An outer-rotor motor on a drone carries its magnets inside a spinning ring, which hangs from a cap.

Heights are from the motor's foot, on the shaft axis.

- The cap's spigot is 99.96 mm in diameter, from 39.5 to 44 mm, under a 104 mm rim.
- Twelve air vents, each 15 mm wide, cut through the spigot's whole depth, every 30° from 0°.
- Three 2 mm pins enter it radially at 41.75 mm, at 15°, 135° and 255°.
- There are 40 magnet poles, 2 mm thick and 28 mm long, from 8.5 to 36.5 mm. They stand on a 100 mm circle and end at 96 mm. The mean field at their faces is about 0.8 T, and the ring must close their flux.
- The fixed foot reaches up to 6 mm.
- Speed is up to 4,200 rpm, torque up to 14 N m.
- Rain and spray get in.
- Make 600 a year, as light as the flux allows.

Flux sets both material and wall. Half a pole is 3.8 mm wide; at 0.8 T its flux fills a 2 mm steel wall to about 1.5 T, just below saturation. A 1.5 mm wall would need 2 T. Aluminium would not carry it at all.

So the ring is mild steel, 104 mm outside, 100 mm inside and 36 mm high. It runs from the cap's rim to 2 mm above the foot and covers the magnets' whole length. Spin, magnets included, adds less than 10 MPa.

The ring is bonded to the spigot. The cap's air vents leave under half of the 4.5 mm deep bond, which sees about 0.5 MPa at 14 N m, and three 2 mm holes take pins that hold if the bond fails.

It is bored, turned and parted from tube, so the bore and outside run true. Edges are broken 0.3 mm, and paint keeps off rust. The bore is masked, as the spigot has only 0.02 mm of play a side and the bonds need bare steel; what the spigot and magnets leave open is painted once they are bonded.

CAD program (CadQuery, mm):

```python
"""Rotor ring; z = 0 is its lower end, 8 mm above the underside of the motor's foot."""

import math
import cadquery as cq

EDGE_BREAK = 0.3
BELL_D = 104
BELL_WALL = 2
BELL_H = 36
BELL_BORE = BELL_D - 2 * BELL_WALL
CAP_SPIGOT = 4.5
VENTS = 12
RING_PIN, RING_PINS = (2, 6), [180 / VENTS + 120 * i for i in range(3)]  # they key the bonded ring to the cap, between its vents


def aim(at, along):
    """A place whose z points along the given way."""
    return cq.Plane(origin=at, xDir=(0, 0, 1), normal=along)


def peg(at, along, d, length):
    return cq.Workplane(aim(at, along)).circle(d / 2).extrude(length)


def turned(points):
    """The solid of a (radius, z) outline."""
    return cq.Workplane("XZ").polyline(points).close().revolve(360, (0, 0), (0, 1))


def about(angle, x, y):
    a = math.radians(angle)
    return x * math.cos(a) - y * math.sin(a), x * math.sin(a) + y * math.cos(a)


def sleeve_outline(inner, outer, low, high, lead=EDGE_BREAK):
    """The wall of a sleeve with its edges broken; lead is the chamfer in its upper mouth."""
    a, b, c = inner / 2, outer / 2, EDGE_BREAK
    return [(a + c, low), (b - c, low), (b, low + c), (b, high - c), (b - c, high), (a + lead, high), (a, high - lead), (a, low + c)]


RING_OUTLINE = sleeve_outline(BELL_BORE, BELL_D, 0, BELL_H)


def ring_pins(top):
    """Where each pin enters a ring whose top lies at that height, and its way in."""
    return [((*about(a, BELL_D / 2, 0), top - CAP_SPIGOT / 2), (*about(a, -1, 0), 0)) for a in RING_PINS]


bell = turned(RING_OUTLINE)
for at, inward in ring_pins(BELL_H):
    bell = bell.cut(peg(at, inward, *RING_PIN))

result = bell
```
